At the end of each drone arm, a two-part housing grips a 40 mm carbon tube and carries a rotor motor. This is its upper half; 8,000 are needed a year. Take the rotor axis and the tube's axis as datum, with x outward.

The tube ends at x = −38 mm. The motor's 104 mm base sits 45 mm up, on four M5 screws at (±22, ±39); a 50 mm cover, 2 mm thick, projects below it, and its leads come down at (0, 41). A speed controller, 68 mm wide, fills x = −88 to −54 and reaches 53 mm up. It has M4 threads at (−80, ±20) and must shed heat. The lower half's M5 screws rise at (±36, ±27) and (−99, ±31.5).

Thrust is 310 N and motor torque 15 N m. Rain and spray strike from outside, and the air inside must breathe.

The housing needs stiffness, a heat path and many bosses in one piece. Die-cast A380 gives all three, and 8,000 a year repay the die.

A twelve-sided drum carries the motor, and a neck covers tube and controller. Walls are 2 mm thick. The controller is screwed against the neck's roof, which cools it in the rotor's downwash.

The casting stops 0.2 mm above the tube's axis, so the screws squeeze the tube before the halves meet. Only the two outboard bosses reach further, as a heel for the clamp. The lower half stops as far below the axis, which leaves a 0.4 mm slot round the seam; open, it would let spray in to the controller. A 1.5 mm bead of neutral-cure silicone therefore goes on the lower half's rim, from one side of the tube round to the other, and the screws are tightened while it is wet, so that it fills the slot. Silicone that gives off acetic acid would corrode the aluminium and the contacts inside. For repairs the seam is cut with a thin blade and sealed afresh.

A 50.5 mm opening centres the motor by its cover, and a 17 mm hole passes the leads. The motor's screws bear on thickened seats, 4.5 mm below the deck. Two 6 mm side holes take breathing vents. Cored holes are drafted, and the threads are cut in a jig. Powder coating leaves the seats bare.

The part in build123d (millimetres):

```python
"""Pod top. The motor's seat, the speed controller's housing and the upper half of the clamp on the arm tube. In both halves the ribs' R1 roots are not drawn"""

from math import cos, radians, sin, tan
from build123d import *

TUBE_D = 40
TUBE_SHORT = 38
POD_WALL = 2
POD_ROUND = 4
POD_DECK = 45
POD_TOP_ROWS = [(-6, 62.1), (30, 61), (POD_DECK - POD_ROUND, 55)]  # z, to a flat of the twelve
NECK_TOP_ROWS = [(-6, -102.6, -40, 35.2), (28.5, -101.7, -40, 34.3), (47, -101.2, -66, 33.8), (51, -100, -72, 31)]  # z, inboard and outboard end, half width
ESC_Z = (22.5, NECK_TOP_ROWS[-1][0] + POD_ROUND - POD_WALL)
MOTOR_SCREWS, MOTOR_SCREW_SEAT = [(x, y) for x in (-22, 22) for y in (-39, 39)], POD_DECK - 4.5
POD_SCREWS, POD_THREAD = [(x, y) for x in (-36, 36) for y in (-27, 27)], 14
NECK_SCREWS, SCALLOP_Z, ESC_SCREWS = [(-99, y) for y in (-31.5, 31.5)], 15, [(-80, y) for y in (-20, 20)]
CORE_DRAFT = 1.5
TOP_SADDLE = -91.5
SADDLE_W = 3
POD_VENT_ANGLE, POD_VENT_Z, POD_VENT_D = 120, 25, 6
PHASE_Y = 41
COVER_D = 50
X = Vector(1, 0, 0)
Z = Vector(0, 0, 1)
ON_BASE = (Align.CENTER, Align.CENTER, Align.MIN)
CUT = Mode.SUBTRACT


def slope(angle):
    return tan(radians(angle))


def oblong(u, v, radius=0):
    return [(a, b, radius) if radius else (a, b) for a, b in ((u[0], v[0]), (u[1], v[0]), (u[1], v[1]), (u[0], v[1]))]


def both(half):
    return (-half, half)


def peg(at, along, d, length, draft=0, mode=Mode.ADD):
    """A round boss, d across at its start; it narrows by the draft."""
    with Locations(Plane(at, z_dir=along).location):
        if draft:
            Cone(d / 2, d / 2 - length * slope(draft), length, align=ON_BASE, mode=mode)
        else:
            Cylinder(d / 2, length, align=ON_BASE, mode=mode)


def hole(at, along, d, depth, draft=0):
    peg(at, along, d, depth, draft, CUT)


def drafted(x, y, z, draft, radius=0):
    """A solid block from z[0], where it has the sizes given, to z[1]; it widens by the draft."""
    grow = abs(z[1] - z[0]) * slope(draft)
    return faceted([(u, v, z[0]) for u, v in oblong(x, y)] + [(u, v, z[1]) for u, v in oblong((x[0] - grow, x[1] + grow), (y[0] - grow, y[1] + grow))], radius)


def faceted(points, radius=0):
    """The faceted solid that stands radius outside the points, its edges rounded to match."""
    with BuildPart() as body:
        ConvexPolyhedron(points)
        if radius:
            offset(amount=radius, kind=Kind.ARC)
    return body.part


def polar(radius, count, start=0):
    return [(radius * cos(radians(start + 360 * k / count)), radius * sin(radians(start + 360 * k / count))) for k in range(count)]


def pod_body(rows, neck_rows, radius):
    """A twelve-sided drum with a neck over the arm tube."""
    with BuildPart() as body:
        add(faceted([(x, y, z) for z, flat in rows for x, y in polar(flat / cos(radians(15)), 12, 15)], radius))
        add(faceted([(x, y, z) for z, *ends, half in neck_rows for x, y in oblong(ends, both(half))], radius))
    return body.part


def tube_room():
    """The arm tube where the pod's halves close on it."""
    with BuildPart() as room:
        peg((-TUBE_SHORT, 0, 0), -X, TUBE_D, 130)
    return room.part


def scallops(floor, wall=0):
    """The hollows in the neck's two corners, over the clamp's threaded bosses."""
    r = 3
    rows = [(z, r + (z - SCALLOP_Z - r) * slope(CORE_DRAFT)) for z in (floor + r, 2 * POD_DECK)]
    return [faceted([(u, v, z) for z, reach in rows for u, v in oblong((x - 30, x + reach), (y - reach * y / abs(y), 2 * y))], r + wall) for x, y in NECK_SCREWS]


POD_GAP = 0.2  # each half stops short of the tube's axis; the outboard bosses meet as a heel, and the other four screws squeeze the tube. Silicone fills the slot


def pod_vents():
    """On the drum's two inboard facets, Z out of them."""
    (z0, flat0), (z1, flat1) = POD_TOP_ROWS[:2]
    out = Vector(z1 - z0, 0, flat0 - flat1).normalized()
    at = Vector(flat0 + (flat1 - flat0) * (POD_VENT_Z - z0) / (z1 - z0), 0, POD_VENT_Z) + out * POD_ROUND
    return [(at.rotate(Axis.Z, angle), out.rotate(Axis.Z, angle)) for angle in both(POD_VENT_ANGLE)]


machined = True

roof = POD_DECK - POD_WALL
with BuildPart() as room:
    add(pod_body(POD_TOP_ROWS, NECK_TOP_ROWS, POD_ROUND - POD_WALL))
    add(scallops(-5, POD_WALL), mode=CUT)
    for x, y in POD_SCREWS:  # bosses and their ribs
        hole((x, y, -1), Z, 9.6, POD_DECK, -CORE_DRAFT)
        add(drafted((x - 0.8, x + 0.8), sorted((y, 2.4 * y)), (-1, POD_DECK), CORE_DRAFT), mode=CUT)
    for x, y in MOTOR_SCREWS:
        hole((x, y, MOTOR_SCREW_SEAT), Z, 11, 4, -20)
    add(drafted((TOP_SADDLE - SADDLE_W / 2, TOP_SADDLE + SADDLE_W / 2), both(45), (-1, ESC_Z[1] + 1), 1), mode=CUT)
with BuildPart() as pod:
    add(pod_body(POD_TOP_ROWS, NECK_TOP_ROWS, POD_ROUND))
    add([room.part, tube_room(), *scallops(SCALLOP_Z)], mode=CUT)
    split(bisect_by=Plane.XY.offset(POD_GAP))
    for x, y in POD_SCREWS:
        if x > 0:
            peg((x, y, POD_GAP), -Z, 9.2, 2 * POD_GAP, 10)
        hole((x, y, POD_DECK), -Z, 7.8, POD_DECK - POD_THREAD, CORE_DRAFT)
    for x, y in POD_SCREWS + NECK_SCREWS:
        hole((x, y, -1), Z, 3.8, POD_THREAD - 1, 2)
    for x, y in ESC_SCREWS:
        hole((x, y, ESC_Z[1]), Z, 4.8, POD_WALL, 3)
    for x, y in MOTOR_SCREWS:
        hole((x, y, MOTOR_SCREW_SEAT), Z, 5.8, 5, 2)
    hole((0, 0, roof), Z, COVER_D + 0.5, POD_WALL, 3)
    hole((0, PHASE_Y, roof), Z, 17, POD_WALL, 3)
    if machined:
        for x, y in POD_SCREWS + NECK_SCREWS:
            hole((x, y, -1), Z, 5, POD_THREAD + 2)
        for at, out in pod_vents():
            hole(at, -out, POD_VENT_D, POD_WALL)

result = pod.part
```
